One end of a roll must both spin and swing sideways, so that the far end can be moved out of its frame. Design the bearing block that allows it.

Datum: the crossing of the roll's axis and an upright pivot axis. The roll's journal is 21.94 mm in diameter; the roll's face is 29.5 mm to one side and a gear's hub 29.5 mm to the other. The block sits in a window 38 mm wide and 36 mm high, through a frame 45 mm thick centred on the datum. The pivot is a screw from above with an 8.5 mm dog point, whose tip stands 13.2 mm above the datum.

Needed swing: at least 10° one way. In work the roll pushes up with 1400 N. Swung out, it overhangs and puts 130 Nm on the block in the upright plane. Oiled by hand from above, at the roll side. Quantity: 600 yearly.

The block turns on a steel journal and also slides against an iron window, so phosphor bronze is worth its price here. It is milled from bar and bored 22 mm.

At 58 mm long it fills the space between roll and gear, with 0.5 mm free at each end. The bearing pressure is 1400/(22 × 58) = 1.1 MPa.

In plan the block is widest in the middle, 37.9 mm, and tapers at 10° toward both ends. The taper, with the play in the window, lets it swing 10.8° before the flanks meet the frame. Top and bottom stay flat and parallel, 35.9 mm apart, because they carry the overhanging roll against the window.

The dog point enters a seat 8.7 mm across and 5 mm deep. Only about 2 mm of bronze remains under it, so the seat guides the swing and the window takes the load. A 3 mm oil hole lies 3.5 mm from the roll end, clear of the frame.

CAD program (OpenSCAD, mm):

```openscad
// Square sleeve. The bore runs along x; the tapered flanks let it swing in the window.

$fn = 96;

journal_d = 22;
oil_d = 3;
oil_in = 3.5;  // the oil hole lies at the roll end, outside the frame
slide_play = 0.1;
block_l = 58;
block_w = 38;
block_h = 36;
block_taper = 10;
pivot_seat = 5;
pivot_seat_d = 8.7;  // the seat takes a DIN 561 M12 dog point
block_side = (block_w - slide_play) / 2;
block_end = block_side - block_l / 2 * tan(block_taper);
block_plan = [
    [-block_l / 2, -block_end],
    [0, -block_side],
    [block_l / 2, -block_end],
    [block_l / 2, block_end],
    [0, block_side],
    [-block_l / 2, block_end]
];
block_top = (block_h - slide_play) / 2;
eps = 0.01;

module block() {
    difference() {
        linear_extrude(height = 2 * block_top, center = true)
            polygon(block_plan);

        rotate([0, 90, 0])
            cylinder(d = journal_d, h = block_l + 2 * eps, center = true);

        translate([0, 0, block_top - pivot_seat])
            cylinder(d = pivot_seat_d, h = pivot_seat + eps);

        translate([block_l / 2 - oil_in, 0, 0])
            cylinder(d = oil_d, h = block_top + eps);
    }
}

block();
```
